Four ropes turn a robot's upper arm about its own length. This part takes their pull and carries the arm's tube. Ten a year. z runs along the arm from the shoulder's centre.

- Two bearings 80 x 100 x 10 start at z 6 and 32. A flange behind clamps them with four M3 screws at (±28, ±22.9).
- The ropes are 2.38 mm thick with 4.8 mm ball ends. They come from pulley steps of radius 71.4, 75.6, 79.8 and 84, and cross over with their underside at a z equal to that radius, the first and last at +x, the two between at -x. Seen from the front, the first two pull anticlockwise, the others clockwise. Each must turn the arm 1.68 times as far as its pulley turns, and the arm turns 160° each way. Pull up to 700 N.
- Tube: 80 mm outside, 76 inside, starting at z 92. Rubber stops hit it at z 158.5.
- A stop pin, 14 mm across with an M5 stud, stands out on the +y side at z 50.2, its foot at radius 40.5.
- Two thin ropes to the elbow run through lengthwise on the +x side, one at y 11 to 13, the other at y -11 to -13. They walk in and out as the elbow bends. At the furthest, their outer edge is 37.3 mm from the axis at z 6 and 35.4 at z 50.
- Peak bending 101 N m, roll torque 61 N m.

For one ratio on all four ropes, the radii must match at the rope's core: (71.4 + 1.19) / 1.68 - 1.19 = 42. The others follow as 44.5, 47 and 49.5. One aluminium turning holds journal, steps and tube spigot on one axis.

The balls lie in leaning pockets behind slits that only the rope passes, so the pull seats them. On the upper three steps a ball overlaps the edge, so its pocket goes deep enough for the step below to hold it too.

The spigot is 75.9 mm across and runs to z 170, so it backs the tube where the stops hit. Bonded over 78 mm, it sees 61 N m / 38 mm on 18,600 mm², under 0.1 MPa. A 3 mm pin and two M3 screws locate and hold the tube as well. The screws lie at z 158, so with the arm turned 45° one way or 135° the other, a rubber stop lands on a screw's head. A button head would stand 1.65 mm proud there, so they are countersunk screws. The tube's designer is asked for a 90° countersink, 6.8 mm across, on both of its screw holes. The head is 1.86 mm high and fits in the 2 mm wall. At its sides, where the tube curves away, it stands 0.1 mm proud at most, which the rubber takes.

The bore is 72 mm, narrowing to 64 at the rear to leave metal for the flange's screws. A milled slot out to radius 38 lets the thin ropes through. It ends at z 50.2, where they fit inside the bore.

CAD program (build123d, mm):

```python
"""Output pulley. Stepped output of the differential, with the roll journal behind and the tube's spigot in front, which backs the tube where the bump stops meet it."""

import math
from build123d import *

def ring(circle, count, start=0):
    """Points on a bolt circle."""
    return [(circle / 2 * math.cos(a), circle / 2 * math.sin(a)) for a in (math.radians(start + 360 * k / count) for k in range(count))]


def corners(x, y, centre=(0, 0)):
    """The four points x and y to each side of a centre."""
    return [(centre[0] + i * x, centre[1] + j * y) for i in (-1, 1) for j in (-1, 1)]


PITCH = {3: 0.5, 4: 0.7, 5: 0.8, 6: 1, 8: 1.25, 10: 1.5}
LEAD_IN = 0.3
BOND = 0.1
BEARINGS = {"684": (4, 9, 4), "688": (8, 16, 5), "6800": (10, 19, 5), "6801": (12, 21, 5), "6803": (17, 26, 5), "6804": (20, 32, 7),
            "6805": (25, 37, 7), "71805": (25, 37, 7), "6004": (20, 42, 12), "6005": (25, 47, 12), "6205": (25, 52, 15),
            "6705": (25, 32, 4), "6707": (35, 44, 5), "6812": (60, 78, 10), "6816": (80, 100, 10)}
PUSH_FIT = 0.01
PIN_D = 14
ROLL_PIN_AT = (40.5, 50.2)
ROPE_1, ROPE_2, ROPE_DIFF, ROPE_WRIST, ROPE_WRIST_DIFF = 1.12, 1.37, 2.38, 0.7, 0.9
BALL_ENDS = {ROPE_1: (2.4, 1.2), ROPE_2: (4.8, 2.8), ROPE_DIFF: (4.8, 2.5), ROPE_WRIST: (1.8, 1), ROPE_WRIST_DIFF: (1.8, 1)}  # ball, slit; a doubled rope has one ball
BALL_SUNK, POCKET_LEAN = 0.6, 25  # a ball's middle under the drum's face, in ball diameters
DIFF_STEPS, DIFF_GAP = [(42, 71.4), (44.5, 75.6), (47, 79.8), (49.5, 84)], 0.4  # radius on the output and on the input pulley: 1.68 at every rope's core
OUTPUT_WRAP = 202.5
ROLL_BEARINGS = (6, 32)
CRADLE_SCREWS = corners(28, 22.9)
ROPE_WAY = (12, 38)
ROPE_WAY_L = 44
NIP = 0.2
TUBE_D, TUBE_WALL, TUBE_Z, SPIGOT_END, TUBE_PINS = 80, 2, (92, 418), 170, (160, 405)
TUBE_SCREW_Z, TUBE_SCREW_ANGLE = 158, 135


def steps(z, *lengths):
    """A turned line from z on: each length is (diameter, where it ends)."""
    line = []
    for d, end in lengths:
        line += [(d / 2, z), (d / 2, end)]
        z = end
    return line


def outline(points, plane=Plane.XY):
    """A face with straight edges that looks along the plane's normal."""
    face = Face(Wire.make_polygon(points))
    return plane * (face if face.normal_at().Z > 0 else Face(Wire.make_polygon(points[::-1])))


def turned(outside, inside=None, lead=LEAD_IN):
    """Half the section of a turned piece, with a lead-in on every square outer corner."""
    line = [Vector(p) for p in outside + (inside or [(0, outside[0][1]), (0, outside[-1][1])])[::-1]]
    points = []
    for before, p, after in zip(line[-1:] + line, line, line[1:] + line[:1]):
        a, b = p - before, after - p
        broken = lead and p.X > 0 and min(a.length, b.length) > 3 * lead and a.normalized().cross(b.normalized()).Z > 0.99
        points += [p - a.normalized() * lead, p + b.normalized() * lead] if broken else [p]
    return outline(points, Plane.XZ)


def tangent(a, b):
    """Ends of the outer tangent from circle a to circle b, each (x, y, radius), going anticlockwise."""
    angle = math.atan2(b[1] - a[1], b[0] - a[0]) - math.acos((a[2] - b[2]) / math.dist(a[:2], b[:2]))
    return [Vector(x + r * math.cos(angle), y + r * math.sin(angle)) for x, y, r in (a, b)]


def belt_edges(circles):
    """Lines and arcs of a taut line laid anticlockwise round circles; radius 0 is a corner."""
    runs = [tangent(a, b) for a, b in zip(circles, circles[1:] + circles[:1])]
    path = []
    for (start, end), (following, _) in zip(runs, runs[1:] + runs[:1]):
        path.append(Edge.make_line(start, end))
        if (following - end).length > 1e-6:
            path.append(Edge.make_tangent_arc(end, end - start, following))
    return path


def wrapped(circles, z=0, grow=0):
    """The face inside that line."""
    return Pos(0, 0, z) * Face(Wire(belt_edges([(x, y, r + grow) for x, y, r in circles])))


def facing(way, points):
    """Places on a face that looks along way."""
    return [Plane(origin=p, z_dir=way).location for p in points]


def under(points, z):
    return facing((0, 0, -1), [(*p, z) for p in points])


def radial(d, z, count, start=90):
    return [Plane(origin=(x, y, z), z_dir=(x, y, 0)).location for x, y in ring(d, count, start)]


def drill(places, d, depth, thread=0, thread_depth=0, sink=0, ream=False, flat=False):
    """Drilled holes, with the drill's point; tapped, countersunk, reamed or flat-bottomed where asked."""
    wall = [(thread / 2, 0), (thread / 2, -thread_depth), (d / 2, -thread_depth)] if thread else [(d / 2, 0)]
    if sink:
        wall = [(sink / 2, 0), (d / 2, (d - sink) / 2)]
    tool = Solid.revolve(outline([(0, 0), *wall, (d / 2, -depth), (0, -depth - (0 if flat else 0.3 * d))], Plane.XZ), 360, Axis.Z)
    add([place * tool for place in places], mode=Mode.SUBTRACT)


def tap(places, m, length):
    """Threads that a screw may enter by length; the tap goes two pitches further, the drill four."""
    drill(places, round(m - PITCH[m], 1), length + 4 * PITCH[m], m, length + 2 * PITCH[m])


def slit(place, width, length, depth):
    """A milled slit with a level floor, along x from the origin of place."""
    extrude(place * wrapped([(0, 0, width / 2), (length, 0, width / 2)], 0.5), -depth - 0.5, mode=Mode.SUBTRACT)


def anchor(rope, d, z, hand, angle=90, skew=0, deeper=0, through=0):
    """Keyhole for a rope's ball end in a drum. The pocket leans, so that the pull draws the ball down behind the sides of a slit that only the rope can pass.
    The rope leaves anticlockwise if hand is 1, and skew toward +z."""
    ball, width = BALL_ENDS[rope]
    sunk, skew, lean = BALL_SUNK * ball + deeper, math.radians(skew), math.radians(POCKET_LEAN)
    floor, mouth, behind = sunk + rope / 2, round(sunk / math.cos(lean) + 0.3 * ball, 1), deeper * math.tan(lean)
    place = Rot(0, 0, angle) * Plane((d / 2, 0, z), (0, hand * math.cos(skew), math.sin(skew)), (1, 0, 0)).location
    drill([place * Pos(0, 0, -sunk) * Rot(0, -POCKET_LEAN, 0) * Pos(0, 0, mouth)], ball + 0.1, mouth + 0.3 * ball + through)
    slit(place * Pos(-behind, 0), width, behind + math.sqrt(floor * (d - floor)) / math.cos(skew) + width / 2, floor)


start, ends = ROLL_BEARINGS[0] + NIP, [r + DIFF_GAP for _, r in DIFF_STEPS[1:]] + [TUBE_Z[0]]
with BuildPart() as pulley:
    revolve(turned(steps(start, (BEARINGS["6816"][0] - PUSH_FIT, ROLL_BEARINGS[1] + 10), *((2 * r, end) for (r, _), end in zip(DIFF_STEPS, ends)), (TUBE_D - 2 * TUBE_WALL - BOND, SPIGOT_END)),
                   steps(start, (64, 24), (72, SPIGOT_END))))
    with BuildSketch(Plane.XY.offset(start)):
        SlotArc(Edge.make_circle(ROPE_WAY[1] - 7, start_angle=-18, end_angle=18), 14)  # way for the elbow's ropes over their whole walk
    extrude(amount=ROPE_WAY_L, mode=Mode.SUBTRACT)
    tap(under(CRADLE_SCREWS, start), 3, 7)
    for (r, z), (below, _), (turn, hand) in zip(DIFF_STEPS, DIFF_STEPS[:1] + DIFF_STEPS, ((0, 1), (180, 1), (180, -1), (0, -1))):
        anchor(ROPE_DIFF, 2 * r, z + ROPE_DIFF / 2, hand, turn - hand * OUTPUT_WRAP, deeper=r - below)  # deep enough for the lower step to hold the ball too
    seat, z = ROLL_PIN_AT
    drill(radial(2 * DIFF_STEPS[0][0], z, 1), PIN_D + 0.5, DIFF_STEPS[0][0] - seat, flat=True)
    tap(radial(2 * seat, z, 1), 5, 5)
    drill(radial(TUBE_D - 2 * TUBE_WALL, TUBE_PINS[0], 1, 0), 3, 4, ream=True)
    tap(radial(TUBE_D - 2 * TUBE_WALL, TUBE_SCREW_Z, 2, TUBE_SCREW_ANGLE), 3, 3)  # for countersunk screws, sunk in the tube's wall because the bump stops land on them

result = pulley.part
```
